Design the seat for a 99.7 mm greased steel pivot pin in the linkage of a drilling rig, where pins turn slowly under load in rain and grit. It goes into a 151 mm hole cut in a 40 mm plate lug, and at most joints the next part's face stands 16 mm from the lug and must be kept from rubbing on it. The worst joint puts an estimated 750 kN on one seat; 35 seats a rig make 1400 a year.

A cut hole is too rough for a pin under this load, and 40 mm of lug is a short bearing. A turned boss solves both. It is made from S355 hollow bar, with a 150 mm body that fills the lug's thickness and a 200 mm lip, 15 mm thick, that lies on the lug's face.

The lip sets the depth, gives the weld a rim to run round, and takes up the side gap to 1 mm. It also lengthens the bore to 55 mm. At 750 kN the bearing pressure is 750,000 / (53 x 100) = about 140 MPa, counted between the 1 mm chamfers at the bore's ends.

The bore is 100 mm, which gives the pin 0.3 mm of play. A 3 mm chamfer leads the body into the hole. The bore is masked when the weldment is painted. There is no bush, so a worn boss has to be cut out.

The model, in CadQuery:

```python
"""Boss."""

import cadquery as cq

LUG = 40
PIN = 100
BOSS_D, BOSS_RIM, BOSS_LIP = 150, 200, 15
LEAD_IN = 3
EDGE = 1
lip = BOSS_LIP
bore = PIN

result = (
    cq.Workplane("XY")
    .circle((BOSS_RIM + bore - PIN) / 2)
    .extrude(lip)
    .faces("<Z")
    .workplane()
    .circle((BOSS_D + bore - PIN) / 2)
    .extrude(LUG)
    .faces("<Z")
    .edges()
    .chamfer(LEAD_IN)
    .faces(">Z")
    .workplane()
    .hole(bore)
    .edges("%CIRCLE")
    .edges(cq.selectors.RadiusNthSelector(0))
    .chamfer(EDGE)
)
```
